Between the elbow and wrist of a small robot arm runs a straight link, which this part forms.

- Each end fitting has a plug 63.4 mm in diameter and 22 mm long, behind a shoulder 74 mm across. The shoulders must stand 266 mm apart.
- Each plug has a 4 mm dowel hole 11 mm from its shoulder. The two holes must end up in line, since they set the wrist's axis parallel to the elbow's.
- A 5 kg load can act 355 mm beyond the far shoulder. It may tilt the far end by no more than 0.5 mrad.
- If the arm is blocked, the elbow drive can bend the link with 190 N m.
- A cable with plugs up to 10 mm wide runs inside.
- Surroundings: spatter, dust, hands.
- Quantity: 300 a year.

Stiffness decides the section, not strength. A 68 mm tube with a 63 mm bore has a second moment of area of 276 000 mm⁴. In aluminium, the 5 kg load tilts its far end by 49 x (355 x 266 + 266²/2) / (69 000 x 276 000) = 0.33 mrad.

At each end the bore opens to 63.5 mm for 23 mm. That leaves 0.1 mm on diameter for adhesive round the plug, and the plug's end doesn't touch bottom. The wall there is 2.25 mm, and 190 N m stresses it to about 26 MPa, or some 80 MPa at the edge of a dowel hole, still far below the yield of 6061-T6.

I turn it from tube stock, so the end faces and bonding seats run true to each other. Two 4 mm holes, 11 mm from the ends and in line, take the dowels that set and lock the fittings. The outside is plain and polished, so it wipes clean.

CAD program (OpenSCAD, mm):

```openscad
// Forearm tube.

$fn = 192;

FOREARM = 405;
LEAD_IN = 0.5;

port_face = 52;
gap = 3;

FORE_TUBE = 68;
FORE_BORE = 63.5;
TUBE_STEP = 0.5;
PLUG_LENGTH = 22;
// a dowel sets and locks each bonded end
LINK_PIN = 4;
LINK_PIN_LENGTH = 8;
LINK_PIN_AT = PLUG_LENGTH / 2;
ELBOW_NECK = 81;
FORE_START = ELBOW_NECK + gap;
FORE_LENGTH = FOREARM - FORE_START - port_face - gap;


// A stepped tube along z, its wider seats at both ends.
module link_tube(outer, seat, length) {
    depth = PLUG_LENGTH + 1;
    bore = seat - TUBE_STEP;
    rotate_extrude()
        polygon([
            [outer / 2, 0],
            [outer / 2, length],
            [seat / 2 + LEAD_IN, length],
            [seat / 2, length - LEAD_IN],
            [seat / 2, length - depth],
            [bore / 2, length - depth - 1],
            [bore / 2, depth + 1],
            [seat / 2, depth],
            [seat / 2, LEAD_IN],
            [seat / 2 + LEAD_IN, 0]
        ]);
}

// A dowel hole into the +x side of the tube.
module link_pin_hole(diameter, z) {
    translate([diameter / 2 - LINK_PIN_LENGTH, 0, z])
        rotate([0, 90, 0])
            cylinder(d = LINK_PIN, h = LINK_PIN_LENGTH + 1);
}


difference() {
    link_tube(FORE_TUBE, FORE_BORE, FORE_LENGTH);
    for (z = [LINK_PIN_AT, FORE_LENGTH - LINK_PIN_AT])
        link_pin_hole(FORE_TUBE, z);
}
```
